When a drop-out fuse operates, its tube folds on a short lever so that it can leave its top contact. This part is the joint between the two. Positions are along the joint's axis from the outer face of the first arm.

- First arm of the tube's fitting: 0 to 4.5 mm, hole 6.1 mm.
- Lever: 18 mm wide, between 5 and 23 mm, bore 6.2 mm. It must keep its 0.5 mm of play on each side.
- Second arm: 23.5 to 28 mm, hole 4.6 mm.
- Motion: 60° of folding, perhaps after years of stillness. The joint is greased at assembly.
- Load: allow 200 N across the joint. Gas recoil adds a blow for which there is no figure yet.
- The joint must pass between contacts 39 mm apart.
- It is never taken apart, and must not work loose outdoors.
- Yearly need: 20,000.

A permanent joint that must still turn freely calls for a pin that can be riveted without squeezing the arms together. The shoulder does that. The 6 mm shank is 23.5 mm long, exactly the first arm plus the space between the arms, and it ends against the inner face of the second. Only a 4.5 mm tail goes on through that arm. Peening the tail clamps the second arm against the shoulder, and the lever keeps its 0.5 mm on each side.

Stainless 304 won't rust the joint solid, and it is ductile enough to be cold headed and then peened. Heading forms the 10 mm head and extrudes the tail with almost no waste, which suits 20,000 a year.

Bending governs. Between the middles of the arms, the 6 mm shank sees at most 200 × 23.5 / 4 / 21.2 mm³, or 55 MPa, which leaves a large reserve for the recoil; that is to be tested.

The head and the 7 mm peened end each stand out 2 mm. The joint is then 32 mm wide and passes between the contacts.

CAD program (CadQuery, mm):

```python
"""Toggle pin. The first arm's outer face is at z = 0, and the brief's positions run from there toward -Z."""

import cadquery as cq

TOGGLE_D = 6
TOGGLE_HEAD_D, TOGGLE_HEAD_T = 10, 2
TOGGLE_STEP_D, TOGGLE_TAIL_D = 4.5, 7  # the pin's shoulder bears on the second arm, so peening can't pinch the lever
BODY_W = 18
ARMS_W = 28
SIDE_GAP = 0.5
TOGGLE_SHANK_L = (ARMS_W + BODY_W) / 2 + SIDE_GAP


def toggle_blank(length):
    return (
        cq.Workplane("XY")
        .circle(TOGGLE_HEAD_D / 2)
        .extrude(TOGGLE_HEAD_T)
        .faces(">Z")
        .edges()
        .fillet(0.5)
        .union(cq.Workplane("XY").circle(TOGGLE_D / 2).extrude(-TOGGLE_SHANK_L))
        .union(cq.Workplane("XY").circle(TOGGLE_STEP_D / 2).extrude(-length))
    )


tail = (
    cq.Workplane("XY", origin=(0, 0, -ARMS_W))  # peened over
    .circle(TOGGLE_TAIL_D / 2)
    .extrude(-TOGGLE_HEAD_T)
)

result = toggle_blank(ARMS_W).union(tail)
```
